Two end-position switches, one right-hand and one left-hand, are clamped on a round tower. Each needs a holder, 20,000 a year in all; one design for both hands would halve the tooling. Datum: the plane of the switch's tab, measured rearward.

- Tower: 24 mm diameter. From 14.3 mm on, an end cap of 25 mm.
- A slot 3.5 mm wide runs round the tower at 10.25 mm. In it lies a nut for an M2.5 × 8 screw, head 5 × 2.1 mm; the screw's tip may reach 7.5 mm from the axis. The nut's ends are forked, 2.8 mm wide, from 2.3 mm either side of the screw, and must be kept in line.
- The switch's tab is 1.2 mm thick. A 2.2 × 6 mm thread-forming screw holds it 17.4 mm from the axis.
- The switch's case is 7.2 mm wide, from 12.7 mm radius outward, and stands 32 degrees to one side.
- Nothing may reach beyond 25 mm from the axis. 5 to 60 °C.

One holder serves both hands if it is symmetrical about the clamp screw, so it is. Glass-filled PBT is stiff enough for the saddle and takes a thread-forming screw. A slide in the mould cores that screw's pilot hole.

The saddle is 15.5 mm long and sits on the tower; its last 1.5 mm is cut back to clear the end cap. The sides narrow towards the tower, which keeps them off the switch's case. The clamp screw's head is sunk on a seat 15.5 mm from the axis, so an 8 mm screw ends at 7.5 mm.

Two prongs, 2.4 mm wide, drop through the slot into the nut's forks. They keep the nut from sliding away when the screw is loose.

The pilot hole is 1.9 mm across and 5.6 mm deep. It leaves 1.45 mm of resin to the top, which is thin, so the screw is tightened to only 0.15 N m. Hollows in the flanks and underneath even out the walls. The flank hollows also trim the prongs' outer sides, so they run on to 8 mm from the axis, 0.4 mm past the tips. Hollows that stop at 8.9 mm, 0.5 mm short of the tips, leave a lip 0.19 mm proud at each tip, which catches in the mould as it opens.

The model, in CadQuery:

```python
"""Switch block. A saddle on the tower; X points outward, z = 0 is the face that carries the switch's tab."""

from math import radians, tan
import cadquery as cq

EDGE = 0.3
RESIN_DRAFT = 0.6
TOWER_D = 24
GROOVE_AT, TRACK_W = 86.5, 3.5
COVER_AT = GROOVE_AT + TRACK_W
COVER_D = 25
COVER_LIP_L = 2.3
KEY_W = 2.4
KEY_Y = (2.5, 3.9)
KEY_TIP = 8.4
CLAMP_AT = GROOVE_AT + TRACK_W / 2
HOLDER_AT = 78
HOLDER_L = 15.5
HOLDER_TOP, HOLDER_WAIST, HOLDER_FOOT = (19.8, 5.2), (17.6, 6.1), (11, 2.7)  # height and half width
HOLDER_CBORE = 5.6
HOLDER_SEAT = 15.5
HOLDER_HOLE = 2.9
HOLDER_RIM, HOLDER_POCKET, HOLDER_POCKET_END = 1.4, (16.9, 3.8), 8  # the flank hollows end past the prongs' tips, to leave no lip there
HOLDER_CORE, HOLDER_CORE_TOP, KEY_ROOT = (3.4, 5), 14, 15.3  # the core stays 1.5 d from the tab screw's axis
TAB_SCREW_R = 17.4
TAB_PILOT, TAB_PILOT_L, TAB_LEAD_IN = 1.9, 5.6, 0.2  # 0.86 d, for a thread-forming screw in glass-filled resin


def slope(length, angle):
    return length * tan(radians(angle))


def flared(start, end, size, center, corner=0):
    """A rectangular bar along X that widens by the resin's draft from start to end; size and center are (y, z)."""
    sketches = []
    for x in (start, end):
        grow = slope(abs(x - start), RESIN_DRAFT)
        sketch = cq.Sketch().rect(size[0] + 2 * grow, size[1] + 2 * grow)
        if corner:
            sketch = sketch.vertices().fillet(corner + grow).reset()
        sketches.append(sketch.moved(cq.Location(cq.Vector(0, 0, x - start))))
    return cq.Workplane("YZ", origin=(start, *center)).placeSketch(*sketches).loft(ruled=True)


side = [HOLDER_FOOT, HOLDER_WAIST, HOLDER_TOP]
ceiling, wall = HOLDER_POCKET

block = (
    cq.Workplane("YZ", origin=(HOLDER_WAIST[0], 0, HOLDER_L / 2))
    .rect(TOWER_D, HOLDER_L)
    .extrude(TOWER_D / 3, both=True, taper=RESIN_DRAFT)
)
outline = (
    cq.Workplane("XY")
    .polyline(side + [(x, -y) for x, y in side[::-1]])
    .close()
    .extrude(2 * HOLDER_L, both=True)
)
tower = (
    cq.Workplane("XY")
    .circle(TOWER_D / 2 + slope(HOLDER_L / 4, RESIN_DRAFT))
    .extrude(2 * HOLDER_L, both=True)
)
cover = (
    cq.Workplane("XY", origin=(0, 0, HOLDER_L))
    .circle(COVER_D / 2 + EDGE)
    .extrude(-(HOLDER_AT + HOLDER_L - COVER_AT - COVER_LIP_L + EDGE))
)
block = block.intersect(outline).cut(tower).cut(cover)

key = flared(KEY_TIP, KEY_ROOT, (KEY_Y[1] - KEY_Y[0], KEY_W), (sum(KEY_Y) / 2, CLAMP_AT - HOLDER_AT))
block = block.union(key).union(key.mirror("XZ"))

pocket = flared(ceiling, HOLDER_POCKET_END, (wall, HOLDER_L - 2 * HOLDER_RIM), (1.5 * wall, HOLDER_L / 2))
block = block.cut(pocket).cut(pocket.mirror("XZ"))

core = flared(
    HOLDER_CORE_TOP,
    HOLDER_CORE_TOP - TOWER_D / 3,
    HOLDER_CORE,
    (0, HOLDER_RIM + HOLDER_CORE[1] / 2),
    corner=0.6,
)
block = block.cut(core)

block = (
    block.copyWorkplane(cq.Workplane("YZ", origin=(HOLDER_TOP[0], 0, CLAMP_AT - HOLDER_AT)))
    .cboreHole(HOLDER_HOLE, HOLDER_CBORE, HOLDER_TOP[0] - HOLDER_SEAT)
    .copyWorkplane(cq.Workplane("YX", origin=(TAB_SCREW_R, 0, 0)))
    .cskHole(TAB_PILOT, TAB_PILOT + 2 * TAB_LEAD_IN, 90, depth=TAB_PILOT_L)
)

result = block
```
